Between a microscope's two stage axes lies a plate that carries the upper axis's rails and its motor bracket. Measured from the centre of its underside, it rests on a 150 x 150 mm frame with M3 threads at x ±69, y 0 and ±70.5, where ten screw heads 5.5 wide and 3 high stand up at x ±52.5 and ±67.5, y ±8, and at x 19 and 37, y 23.2; two rails 12 wide and 150 long lie along x at y ±60, z 14.5, screwed every 25, save at x 37.5 on the far one, which the stage always covers. The stage on them is hollow from below: its walls pass 1 above that face and its carriages 3, and its end walls stay outside x −28 to 38. A lamp lens in a holder 36.4 (x) by 24 stands up through the middle while the plate moves 15 each way in y; a peg 8 x 6 on the upper stage reaches 5 down at y 35 and must be stopped after 80 of travel, from x −50 to 30. The bracket's two M3 screws enter the near side at x 6 and 20, z 8.5; loads stay below 10 N, the room is dry, and 20 are built a year.

Loads below 10 N need little material, but the rails need a flat seat. So the plate is a tray, hollow from below, with a 2 mm deck and walls, printed in PLA with the rail face on the bed.

A rib runs under each rail, and square pads hold the inserts. Two holes take dowels, glued in, that stand 2 mm proud beside the near rail as its datum, 1 mm under the carriages and 1.5 mm inside the stage's end walls; the far rail is left free to be aligned.

The lens window is 39 x 56, which clears the holder by 1.3 in x and 1 in y at the end of travel. Its wall starts 4 mm up, over the screw heads below. A slot 88 long stops the 8 mm peg after 80.

The six screws to the frame are sunk 3.4, so their 3 mm heads stay under the moving stage. Their holes are 3.6, since the corner screws stand 197 apart in two separate prints. A solid pad in the near wall takes the bracket's inserts.

CAD program (CadQuery, mm):

```python
"""Intermediate plate."""

import cadquery as cq

WALL = 2  # walls and decks of the hollow prints
GAP = 0.2  # push fit between prints
SINK_D, SINK = 6.2, 4  # counterbore for an ISO 4762 M3 head
INSERT_D = 4
INSERT_HOLE = 7
BOSS = 9  # round an insert
DOWEL_D, DOWEL_L = 3, 10
BASE_H = 40
POST = 8  # depth of the pad for the bracket's inserts
GUIDE_12 = dict(w=12, h=8, waist=10, pitch=25, sink=4.5, top=13, gap=3, wide=27, long=45.4, block=32.4, bx=20, by=20, deep=3.5, length=150)
GUIDE_9 = dict(w=9, h=6.5, waist=7.4, pitch=20, sink=3.5, top=10, gap=2, wide=20, long=39.9, block=29.9, bx=16, by=15, deep=3, length=100)
RAIL_SPAN = 120
RAIL_12_SCREWS = [(k - 2.5) * GUIDE_12["pitch"] for k in range(6)]
X_DATUM = (-25, 25)
X_DATUM_UP = 2
X_OFF = -20
X_RANGE = [-15, 65]
Y_SEAT = 18
STAGE = 150
CARRIER_Z = BASE_H + Y_SEAT + GUIDE_9["top"]
CARRIER_T, MID_H = 5.5, 14.5
MID_Z = CARRIER_Z + CARRIER_T
MID_SCREWS = [(x, y) for x in (-69, 69) for y in (-70.5, 0, 70.5)]
MID_SINK = 3.4
MID_CLEAR = 3.6  # ISO 273 coarse: the corner screws stand 197 apart in two prints
MID_WINDOW = (39, 56)  # round the condenser
PEG_X = -15
PEG_Y = 35
PEG_L = 8
PEG_W = 6
X_MOTOR_X = 13
BRACKET_SCREW_X = 7
BRACKET_SCREW_Z = 82


def slab(length, width, z0, z1, at=(0, 0)):
    return cq.Workplane(origin=(*at, z0)).box(length, width, z1 - z0, centered=(True, True, False))


def pads(points, side, z0, z1):
    """Square bosses."""
    return cq.Workplane(origin=(0, 0, z0)).pushPoints(points).rect(side, side).extrude(z1 - z0)


def tray(length, width, height):
    """A plate that is hollow from below."""
    return slab(length, width, 0, height).cut(slab(length - 2 * WALL, width - 2 * WALL, 0, height - WALL))


def window(body, length, width, height, at=(0, 0), foot=0):
    """An opening through a tray, walled from foot upward."""
    wall = slab(length + 2 * WALL, width + 2 * WALL, foot, height, at)
    return body.union(wall).cut(slab(length, width, 0, height, at))


RAILS = (-RAIL_SPAN / 2, RAIL_SPAN / 2)
FAR_RAIL_SCREWS = RAIL_12_SCREWS[:4] + RAIL_12_SCREWS[5:]  # the upper stage always covers the fifth hole, which stays empty
X_RAIL_SCREWS = [(x, y) for y, row in zip(RAILS, (RAIL_12_SCREWS, FAR_RAIL_SCREWS)) for x in row]
X_DATUM_PINS = [(x, RAILS[0] + (GUIDE_12["w"] + DOWEL_D) / 2) for x in X_DATUM]

slot_l = X_RANGE[1] - X_RANGE[0] + PEG_L
pad_z = BRACKET_SCREW_Z - MID_Z

plate = tray(STAGE, STAGE, MID_H)
for y in RAILS:  # a rib under each rail
    plate = plate.union(slab(STAGE, WALL, 0, MID_H, at=(0, y)))
plate = window(plate, *MID_WINDOW, MID_H, foot=SINK)  # the wall ends over the frame's screw heads
plate = window(plate, slot_l, PEG_W + 2, MID_H, (X_OFF + PEG_X + sum(X_RANGE) / 2, PEG_Y))

plate = (
    plate
    .union(pads(X_RAIL_SCREWS, BOSS, MID_H - INSERT_HOLE, MID_H))
    .union(pads(X_DATUM_PINS, BOSS - 1, MID_H - DOWEL_L, MID_H))
    .union(pads(MID_SCREWS, BOSS - GAP, 0, MID_H))
    .union(slab(2 * BRACKET_SCREW_X + BOSS, POST, 0, MID_H, at=(X_MOTOR_X, POST / 2 - STAGE / 2)))
)

plate = (
    plate
    .faces(">Z").workplane(origin=(0, 0, MID_H))
    .pushPoints(X_DATUM_PINS).hole(DOWEL_D + GAP, DOWEL_L - X_DATUM_UP + GAP)
    .faces(">Z").workplane(origin=(0, 0, MID_H))
    .pushPoints(X_RAIL_SCREWS).hole(INSERT_D, INSERT_HOLE)
    .faces(">Z").workplane(origin=(0, 0, MID_H))
    .pushPoints(MID_SCREWS).cboreHole(MID_CLEAR, SINK_D, MID_SINK)
    .faces("<Y").workplane(origin=(X_MOTOR_X, -STAGE / 2, pad_z))
    .pushPoints([(s * BRACKET_SCREW_X, 0) for s in (-1, 1)]).hole(INSERT_D, POST)
)

result = plate
```
